The top of a machine body is covered by a lid in two leaves. The front leaf folds back onto the rear one. The datum is the fold's hinge axis and the body's top; distances run forward.

- The body is 660 mm wide. The lid rests on the upper edges of its 4.8 mm side plates.
- The lid's upper face must lie 19 mm above the body's top, level with the rear leaf.
- A faceplate's upper edge, 494 mm forward, stands 4 mm above the body's top.
- Two hinges take M5 screws at 17 mm, 172 and 208 mm to each side of the middle.
- A handle with two M5 threads, 96 mm apart, sits at 435 mm.
- A safety magnet 13 mm thick is stuck under the lid and must stay above the body's top.
- One hand lifts it, with at most 50 N at the handle.
- Yearly need: 60.

One hand has to lift the lid, so I keep it to a single sheet and let folded edges stiffen it. It is 2.28 mm DC01, cut by laser and folded into a pan 660 mm wide and 476 mm long. It weighs about 6.3 kg, so the handle needs 6.3 x 9.81 x 240 / 435 = 34 N.

The flanges are 19.05 mm deep. They stand on the side plates and bring the upper face level with the rear leaf. Under the skin that leaves 19.05 - 2.28 - 13 = 3.8 mm between the magnet and the body's top.

The lid starts 2 mm from the hinge axis and ends at 478 mm, 16 mm short of the faceplate's edge. The sheet is too thin to thread for the hinges, so four 7 mm holes locate M5 weld nuts. Two 5.5 mm holes let the handle's screws come from below. The rims are broken by 0.3 mm, since fingers go under them.

The model, in OpenSCAD:

```openscad
// Front lid. The origin lies in its upper face, under the fold's hinge axis and 19.05 above the body's top; forward is -y.

$fn = 96;

SHEET = 2.28;
CLEAR_5 = 5.5;
EDGE_BREAK = 0.3;  // on cut edges that a hand meets
WIDTH = 660;
HALF = WIDTH / 2;
HINGE_GAP = 2;
HINGE_HOLE_X = 17;
HINGE_HOLE_Y = 18;
WELD_NUT_HOLE = 7;  // DIN 929 M5
LID_H = 19.05;
LID_FRONT_Y = 372;
LID_FOLD_Y = 850;
LID_HINGE_X = 190;
LID_HANDLE_Y = 415;
LID_HANDLE_PITCH = 96;

eps = 0.01;

function both(half, middle = 0) = [middle - half, middle + half];

function grid(xs, ys) = [for (x = xs, y = ys) [x, y]];

// A quarter bend about (0, -2t), from angle a to angle b.
function bend(r, t, a, b) =
    let (n = $fn / 4)
    [for (i = [0:n]) let (w = a + (b - a) * i / n) [r * cos(w), r * sin(w) - 2 * t]];

// The free edge of a flange, chamfered on both sides.
function rim(t, depth) = [
    [t, -depth + EDGE_BREAK],
    [t + EDGE_BREAK, -depth],
    [2 * t - EDGE_BREAK, -depth],
    [2 * t, -depth + EDGE_BREAK]
];

// A flange along -y, folded down from an edge that ends at the origin; +x is outward.
module flange(length, t, depth) {
    rotate([90, 0, 0]) {
        linear_extrude(length)
            polygon(concat(
                [[-0.5, -t]],
                bend(t, t, 90, 0),
                rim(t, depth),
                bend(2 * t, t, 0, 90),
                [[-0.5, 0]]
            ));
        translate([0, 0, 0.2 - t])
            linear_extrude(length + 2 * (t - 0.2))
                polygon(concat(rim(t, depth), [[2 * t, -2.5 * t], [t, -2.5 * t]]));
    }
}

// Sheet with its outer face on z = 0 and a flange folded down from each edge; the corners are relieved.
module pan(xs, ys, t, depth) {
    x0 = xs[0] + 2 * t;
    x1 = xs[1] - 2 * t;
    y0 = ys[0] + 2 * t;
    y1 = ys[1] - 2 * t;
    ends = [[x1, y1], [x0, y1], [x0, y0], [x1, y0]];

    translate([x0, y0, -t])
        cube([x1 - x0, y1 - y0, t]);
    for (k = [0:3])
        translate(ends[k])
            rotate([0, 0, 90 * k])
                flange(k % 2 == 0 ? y1 - y0 : x1 - x0, t, depth);
}

module bore(d, start, end, at) {
    for (p = at)
        translate([p[0], p[1], start - eps])
            cylinder(d = d, h = end - start + 2 * eps);
}

function lid_hinge_holes(y) =
    [for (middle = both(LID_HINGE_X), x = both(HINGE_HOLE_Y, middle)) [x, y]];

module lid() {
    difference() {
        pan(both(HALF), [LID_FRONT_Y - LID_FOLD_Y, -HINGE_GAP], SHEET, LID_H);
        bore(WELD_NUT_HOLE, -SHEET, 0, lid_hinge_holes(-HINGE_HOLE_X));
        bore(CLEAR_5, -SHEET, 0, grid(both(LID_HANDLE_PITCH / 2), [LID_HANDLE_Y - LID_FOLD_Y]));
    }
}

lid();
```
